- One of two upright plates that carry a robot's long beam above its base and prop the overhanging end.
- Datum: base centre, on the machine's platen; x along the beam, z up.
- Stands on a steel flange whose top is at z = 33 and which reaches x = ±162.
- Carries a top plate, underside at z = 388, from x = -200 to 707.
- Cross walls meet its inner face at x = ±102 over the full height. A tie meets it at x = 597, from z = 334 to 388.
- Share of the weight: 580 N at x = 1,280 and 340 N at x = 660, both downward. The beam also twists, which adds up to 3,700 N, down on one plate and up on the other, spread from x = -150 to 660.
- All joints are permanent.
- Quantity: 600 a year.

The load hangs far beyond the foot, so the plate has to be a bracket rather than a post. I cut it by laser from 10 mm S235, which welds to its neighbours and needs no tooling.

The foot is 312 mm long, inside the flange's ends so that a fillet fits. From there a strut rises at about 25° to x = 703, nearly the end of the top plate. A triangular window leaves a strut about 63 mm wide below and a strip 87 mm high above.

At x = 300 the weights give about 700 N m, and the twist, if spread evenly, 300 N m more. Over roughly 150 mm between the two members that is some 7 kN in the strut, or 11 N/mm² on 63 × 10 mm. The plate is therefore sized for stiffness and easy welding. The window starts at x = 134, clear of the cross wall, and its corners are rounded by 16 to 32 mm to keep notches out of the load path.

The model, in build123d:

```python
"""Side plate. x and z are measured from the base's centre; y = 0 is the plate's outer face, 80 mm to the side of that centre, and y = 10 its inner face."""

import math
from build123d import *

PITCH = {3: 0.5, 4: 0.7, 5: 0.8, 6: 1, 8: 1.25, 10: 1.5}  # ISO 261, coarse
FLANGE_T = 33
WALL_T = 10
PEDESTAL_H = 401
TOP_T = 13
WALL_TOP = PEDESTAL_H - TOP_T
FOOT_X, HEEL_X, STRUT_X, KNEE_Z, STRUT_Z = 156, -196, 703, 92, 343
WINDOW_X, WINDOW_TOP, WINDOW_LOW, WINDOW_APEX = 134, 301, 153, 465
SPARE_BOX_HOLE = (278, 190)
BOX_X = 285
BOX_Z = 293
BOX_SCREWS = [(-295, -65), (-295, 65), (20, 70), (229, 5)]
CUT = Mode.SUBTRACT
ALONG = {"x": Vector(1, 0, 0), "y": Vector(0, 1, 0), "z": Vector(0, 0, 1)}


def across(axis, level):
    return {"x": Plane.YZ.offset(level), "y": Plane.XZ.offset(-level), "z": Plane.XY.offset(level)}[axis]


def outline(plane, corners):
    """A sketch through corners (u, v), or (u, v, radius) where they are rounded."""
    with BuildSketch(plane) as sketch:
        Polygon(*[c[:2] for c in corners], align=None)
        for u, v, *radius in corners:
            if radius and radius[0]:
                fillet(sketch.vertices().sort_by_distance((u, v, 0))[0], radius[0])
    return sketch.sketch


def prism(axis, corners, start, end, mode=Mode.ADD):
    extrude(outline(across(axis, min(start, end)), corners), abs(end - start), dir=ALONG[axis], mode=mode)


def rounds(axis, spots, d, start, end, mode=Mode.ADD):
    with BuildSketch(across(axis, min(start, end))) as sketch:
        with Locations(*spots):
            Circle(d / 2)
    extrude(sketch.sketch, abs(end - start), dir=ALONG[axis], mode=mode)


def drill(axis, spots, d, start, end):
    rounds(axis, spots, d, start, end, CUT)


def tap(axis, spots, size, start, end, blind=False):
    """Tapped holes; a blind one is drilled three pitches deeper."""
    drill(axis, spots, size, start, end)
    if blind:
        drill(axis, spots, round(size - PITCH[size] + 0.01, 1), end, end + math.copysign(3 * PITCH[size], end - start))


def moved(spots, u=0, v=0):
    return [(a + u, b + v) for a, b in spots]


carries_box = False

with BuildPart() as part:
    prism("y", [(-FOOT_X, FLANGE_T), (FOOT_X, FLANGE_T), (FOOT_X, KNEE_Z, 25), (STRUT_X, STRUT_Z, 35), (STRUT_X, WALL_TOP), (HEEL_X, WALL_TOP)], 0, WALL_T)
    prism("y", [(WINDOW_X, WINDOW_LOW, 16), (WINDOW_APEX, WINDOW_TOP, 32), (WINDOW_X, WINDOW_TOP, 24)], 0, WALL_T, CUT)
    if carries_box:
        tap("y", [*moved(BOX_SCREWS, BOX_X, BOX_Z), SPARE_BOX_HOLE], 6, 0, WALL_T)

result = part.part
```
